This part carries a game guitar's whammy arm and turns its sensor. Datum: centre of its axis; z along the axis, y toward the guitar's face.

- Arm: 4.5 mm rod along +y, shoulder at y = -8, then an M3 stud to y = -18.2. An 8 mm washer and a nut fill the last 7.2 mm. The arm swivels.
- Sensor shaft from +z: 6 mm, with a flat 1.5 mm from centre toward +y, between z = 4.7 and 9.7. Its 7 mm bush ends at z = 10.
- ABS bearings: 11.2 mm bore, z = 6.5 to 13; 7.2 mm hole, z = -13 to -15.
- Travel 44 degrees, from +y toward -x, ending on fixed ribs at x = ±21, y = 3.
- Spring eye, 4.6 mm inside, at (7, -14.5, -9.5); pull 8 to 20 N toward (-33, -16).
- Cover: 18.5 mm above the axis, 15 mm wide inside.
- Worst load: 20 N, 166 mm out on the arm, up to 89 mm sideways.
- 500,000 a year.

Everything here turns or slides dry on ABS, steel or rubber, so I mould the rotor in acetal. It draws along its axis, and one slide forms the stepped bore for the arm.

The drum has an 18 mm radius and is 12 mm wide. To avoid a solid lump it is a 2.4 mm web with 2 mm rims. The arm's shoulder sits on a 3 mm floor, between y = -8 and -11, where washer and nut clamp.

Two arms reach 22.5 mm out to the ribs. One is level at rest and the other hangs 44 degrees lower, so each ends one way of the travel. The worst push puts 20 × 166 / 21 = 158 N on a rib. With the arm swivelled toward the 7 mm journal, that sees about 140 N, or 10 MPa over its 2 mm length.

The hub runs with about 0.1 mm of room a side. Its D-shaped hole is 0.12 mm over the sensor's shaft. A 4.2 mm pin takes the spring, and a rib beside it seats the eye and keeps the coil clear of the drum.

CAD program (CadQuery, mm):

```python
"""Rotor."""

from math import cos, radians, sin, sqrt, tan
import cadquery as cq

WALL, RIB, DRAFT, FINE_DRAFT, PLAY = 2, 1.4, 1, 0.6, 0.25
SPRING_POST = 4
WHAMMY_Z = 23
DIVE = 44
ROD = 4.5
ROTOR_R, ROTOR_HALF, ROTOR_FOOT, ROTOR_SEAT, HUB, JOURNAL = 18, 6, -11, -8, 11, 7
PLATE_Y = 13
ROTOR_PIN = (7, -14.5)
STOP_REACH = 21
STOP_Z = 26
POT_SHAFT = 6
POT_FLAT = 1.5
POT_BUSH = 7


def disc(diameter):
    return cq.Workplane("XY").circle(diameter / 2).val()


def loft(wire0, z0, wire1, z1):
    wires = [wire0.moved(cq.Location((0, 0, z0))), wire1.moved(cq.Location((0, 0, z1)))]
    return cq.Workplane(obj=cq.Solid.makeLoft(wires, True))


def prism(wire, z0, z1, draft=DRAFT):
    """The outline at z0, narrowing by the draft on its way up or down to z1."""
    far = wire.offset2D(-abs(z1 - z0) * tan(radians(draft)), "intersection")[0]
    return loft(wire, z0, far, z1)


WHAMMY_SPRING_Z = -(ROTOR_HALF + PLATE_Y) / 2


def rotor_outline(inset=0):
    """A drum with two arms, whose tips stop against the shell's ribs at rest and at full dive."""
    level, reach = STOP_Z - WHAMMY_Z, STOP_REACH + 1.5
    arm = [(reach, level - 6), (reach, level), (sqrt(ROTOR_R ** 2 - level ** 2), level)]
    c, s = cos(radians(DIVE)), sin(radians(DIVE))
    left, right = [(-x, y) for x, y in reversed(arm)], [(x * c + y * s, y * c - x * s) for x, y in arm]
    wire = (
        cq.Workplane("XY")
        .polyline([*left, (-5.4, ROTOR_FOOT), (5.4, ROTOR_FOOT), (5.4, ROTOR_PIN[1] - 2.6), *right])
        .threePointArc((0, ROTOR_R), left[0])
        .close()
        .val()
    )
    return wire.offset2D(-inset, "intersection")[0] if inset else wire


def pot_shaft(play):
    r, flat = (POT_SHAFT + play) / 2, POT_FLAT + play / 2
    half = sqrt(r ** 2 - flat ** 2)
    return cq.Workplane("XY").moveTo(-half, flat).threePointArc((0, -r), (half, flat)).close().val()


def arm_bore():
    return (
        cq.Workplane("XY")
        .polyline([
            (0, ROTOR_FOOT - 3),
            (1.6, ROTOR_FOOT - 3),
            (1.6, ROTOR_SEAT),
            (ROD / 2 + 0.05, ROTOR_SEAT),
            (ROD / 2 + 0.3, ROTOR_R + 1),
            (0, ROTOR_R + 1),
        ])
        .close()
        .revolve(360, (0, 0, 0), (0, 1, 0))
    )


shoulder = PLATE_Y - PLAY

rotor = prism(rotor_outline(), 0, -ROTOR_HALF, FINE_DRAFT).union(prism(rotor_outline(), 0, ROTOR_HALF, FINE_DRAFT))
for side in (-1, 1):
    rotor = rotor.cut(loft(rotor_outline(WALL), side * ROTOR_HALF, rotor_outline(WALL + 0.1), side * 1.2))

rod_tube = (
    cq.Workplane("XZ", origin=(0, ROTOR_FOOT + 0.2, 0))
    .circle((ROD + 4) / 2)
    .extrude(-(ROTOR_R - 1 - ROTOR_FOOT - 0.2))
)
journal = (
    cq.Workplane("XY", origin=(0, 0, -PLATE_Y - WALL))
    .circle(JOURNAL / 2)
    .extrude(PLATE_Y + WALL - shoulder)
)
spring_post = prism(disc(SPRING_POST + 0.2), 0, 0.5 - PLATE_Y, FINE_DRAFT).translate((*ROTOR_PIN, 0))
# seats the spring's eye, so that its coil stays clear of the drum
spring_seat = (
    prism(cq.Workplane("XY").center(2.25, 0).rect(4.5, RIB).val(), 0, WHAMMY_SPRING_Z + 0.8, FINE_DRAFT)
    .rotate((0, 0, 0), (0, 0, 1), 25)
    .translate((*ROTOR_PIN, 0))
)

rotor = (
    rotor
    .union(prism(disc(HUB), ROTOR_HALF, shoulder, FINE_DRAFT))
    .union(prism(disc(HUB + 0.1), 1, ROTOR_HALF, FINE_DRAFT))
    .union(rod_tube)
    .cut(prism(disc(POT_BUSH + 0.8), shoulder, PLATE_Y - 3.8))
    .cut(prism(pot_shaft(0.12), PLATE_Y - 3.8, 4.4, FINE_DRAFT))
    .union(prism(disc(JOURNAL + 2.4), -1, -shoulder))
    .union(journal)
    .cut(prism(disc(4), -PLATE_Y - WALL, -4.4))
    .union(spring_post)
    .union(spring_seat)
    .cut(arm_bore())
)

result = rotor
```
